Close the rear of a small robot's box-shaped head with a part that pupils push on and pull off by hand. Measured from its centre, the head's floor and top meet it at heights of -20 and +20 mm, each with five teeth at x = -20 to 20. The two sides meet it at x = ±30, each with three teeth at heights of -10, 0 and 10. All are plates 4.9 mm thick, with 5 mm teeth on a 10 mm pitch.

A rangefinder inside has a four-way plug, 10.2 x 2.5 mm, centred 3 mm above the datum. The plug's end reaches 3 mm into the thickness of this wall, and its wires leave to the rear. Closing any one edge may take 120 N. The two sides go on after this part and come off before it. The head pans on a small servo, through which no push may pass. Spare grid holes are useful to pupils. The yearly number is 1,000.

Sixteen teeth arrive round the rim, so the part is a plate whose own teeth fill the spaces between them: six along the top and bottom, four up each side. That makes 64.9 x 44.9 mm, flush with its neighbours' outer faces. It is routed from solid PVC, 4.9 mm thick, which doesn't crush as foam does.

At an estimated 10 to 13 N a tooth, the floor's five take up to 65 N, and so do the top's five, against the 120 N allowed for an edge. The plate goes on level, squeezed against the head's front with up to 130 N, so that the servo takes none of it. Pushed home at one long edge first, it would wedge between floor and top by about 0.3 mm. The sides follow, with up to 39 N for the three teeth that each has here. If they were left in place, all sixteen teeth could need 208 N, so they come off first.

The plug needs an opening. A round-ended slot of 13 x 4 mm leaves 0.75 mm above and below the plug, and suits a round cutter. The three grid holes nearest to it in the middle row would run into the slot or leave thin walls, so they are left out. Twelve others remain for pupils' parts.

The part in CadQuery (millimetres):

```python
"""Head back, drawn flat: y is height, and z points to the head's front."""

import cadquery as cq

CELL = 5  # sheet as sold, tooth, notch and hole
PITCH = 2 * CELL
THICK = 4.9  # toothed plates are skimmed, so that no fit hangs on the sheet's +-0.2
GRIP = 0.02  # a bead's crest stands so far proud of its cell
BEAD_R, BEAD_H = 0.8, 0.1  # across each flank of a tooth
LEAD_IN = 0.3  # chamfer at a tooth's tip
SLOT = CELL - 2 * GRIP  # a notch or hole, from crest to crest
NOTCH_W = SLOT + 2 * BEAD_H
RELIEF_R = 1.2  # the cutter's round relief in inner corners
RELIEF_IN = 0.65  # its centre, from both sides of the corner
EYE_Y = -CELL  # height of the rangefinder's middle, from the plate's
SONAR_PINS_Y = 8
PLUG_SLOT = (13, 4)  # in the head's back
UNDERSIDE = cq.Plane(origin=(0, 0, -THICK / 2))


def cutout(w, h, inset_x=RELIEF_IN, inset_y=RELIEF_IN):
    """A rectangular opening with a round relief in each corner."""
    reliefs = cq.Workplane(UNDERSIDE).rarray(w - 2 * inset_x, h - 2 * inset_y, 2, 2).circle(RELIEF_R).extrude(THICK)
    return cq.Workplane(UNDERSIDE).rect(w, h).extrude(THICK).union(reliefs)


def lattice_hole():
    """Four round reliefs, and between them four rounded crests that take a tooth either way round."""
    relief = cq.Vector(SLOT / 2 - RELIEF_IN, SLOT / 2 - RELIEF_IN)
    crest_r = (RELIEF_IN ** 2 + relief.y ** 2 - RELIEF_R ** 2) / (2 * (RELIEF_R - RELIEF_IN))
    blend = relief + (cq.Vector(SLOT / 2 + crest_r, 0) - relief).normalized() * RELIEF_R
    tip = relief + relief.normalized() * RELIEF_R
    quarter = [(blend.x, -blend.y), (SLOT / 2, 0), (blend.x, blend.y), (tip.x, tip.y)]
    points = (
        quarter
        + [(-y, x) for x, y in quarter]
        + [(-x, -y) for x, y in quarter]
        + [(y, -x) for x, y in quarter]
    )
    outline = cq.Workplane(UNDERSIDE).moveTo(*points[0])
    for n in range(0, len(points), 2):
        outline = outline.threePointArc(points[n + 1], points[(n + 2) % len(points)])
    return outline.close().extrude(THICK)


def notch(deep=SLOT, corner=False):
    """The room between two teeth, or at a plate's corner, about the line of their tips. Each flank has a bead and a lead-in."""
    w, h = (THICK + NOTCH_W, THICK + NOTCH_W) if corner else (NOTCH_W, THICK + deep)
    lead_ins = (
        cq.Workplane(UNDERSIDE)
        .polarArray(w / 2, 0, 360, 4 if corner else 2)
        .polygon(4, 2 * LEAD_IN)
        .extrude(THICK)
    )
    room = cutout(w, h, RELIEF_IN + BEAD_H, RELIEF_IN + BEAD_H * corner).union(lead_ins)
    across = w + 2 * (BEAD_R - BEAD_H)
    room = room.cut(cq.Workplane(UNDERSIDE).rarray(across, THICK, 2, 2).circle(BEAD_R).extrude(THICK))
    if corner:
        room = room.cut(cq.Workplane(UNDERSIDE).rarray(THICK, across, 2, 2).circle(BEAD_R).extrude(THICK))
    return room


def lattice(nx, ny, hole=lambda x, y: True):
    """A plate of nx by ny teeth, with a hole at each place of its grid that hole() allows."""
    w, h = nx * PITCH + THICK, ny * PITCH + THICK
    xs, ys = ([(n - (teeth - 2) / 2) * PITCH for n in range(teeth - 1)] for teeth in (nx, ny))
    corners = [cq.Location((i * w / 2, j * h / 2, 0)) for i in (-1, 1) for j in (-1, 1)]
    notches = [cq.Location((x, side * h / 2, 0)) for x in xs for side in (-1, 1)]
    notches += [cq.Location((side * w / 2, y, 0), (0, 0, 1), 90) for y in ys for side in (-1, 1)]
    holes = [cq.Location((x, y, 0)) for x in xs for y in ys if hole(x, y)]
    body = cq.Workplane(UNDERSIDE).rect(w, h).extrude(THICK)
    for tool, places in ((notch(corner=True), corners), (notch(), notches), (lattice_hole(), holes)):
        if places:
            shape = tool.val()
            body = body.cut(cq.Workplane("XY").newObject([shape.moved(place) for place in places]))
    return body


plug_slot = (
    cq.Workplane(UNDERSIDE)
    .pushPoints([(0, EYE_Y + SONAR_PINS_Y)])
    .slot2D(*PLUG_SLOT)
    .extrude(THICK)
)
result = lattice(6, 4, lambda x, y: y != 0 or abs(x) > PITCH).cut(plug_slot)
```
